A soft silicone tube in a pool cleaner is pushed over a rigid pipe, and must not creep off while it pulses about six times a second. Design the piece that keeps it there.

The pipe is 29 mm across, with a rounded barb of 29.6 mm near its end. The tube's end has a 28.6 mm bore and, outside, a groove 34.6 mm across and 5 mm wide. The groove lies on the plain pipe, just behind the barb. The bead at the tube's open end, over which the piece arrives, is 36.4 mm across.

If the inlet blocks, 0.3 bar of suction pulls the joint with about 20 N. The chamber round it has a 49.6 mm bore, and water must pass freely. The piece goes on before the pipe does, by hand. Tube, piece and pipe then go into the chamber together, through its 39.2 mm mouth. The water is chlorinated.

A plain closed ring does it. The silicone is 3.0 mm thick in the groove. A ring bore of 34.5 mm leaves it 2.75 mm over the 29 mm pipe, a squeeze of 8%, which is enough to seal without cutting. To come off, the barb would have to pass under the ring, where only 2.4 mm is left: about 20%. The pipe can still be pushed in by hand.

The ring is moulded in PP, which chlorinated water leaves alone and which doesn't relax as a soft band would. It is 5 mm long to fill the groove and 2 mm thick. At 38.5 mm across it passes the chamber's mouth with 0.35 mm a side to spare, so it can't be made thicker, and in the chamber it leaves over 5 mm of water all round. The silicone bead yields by about 1 mm a side as the ring goes over it.

CAD program (CadQuery, mm):

```python
"""Retaining ring. It squeezes the tube's end by 8% on the plain pipe, and by 20% as the barb passes."""

import cadquery as cq

OUTLET_R = 17.3
RETAINER_L = 5
RETAINER_T = 2
RETAINER_GRIP = 0.05

bore = OUTLET_R - RETAINER_GRIP
ring = (
    cq.Workplane("XZ")
    .polyline([
        (bore + 0.04, 0),
        (bore + RETAINER_T, 0),
        (bore + RETAINER_T - 0.1, RETAINER_L),
        (bore - 0.02, RETAINER_L),
    ])
    .close()
    .revolve(360, (0, 0, 0), (0, 1, 0))
    .faces(">Z")
    .edges(cq.selectors.RadiusNthSelector(-1))
    .fillet(0.5)
)

result = ring
```
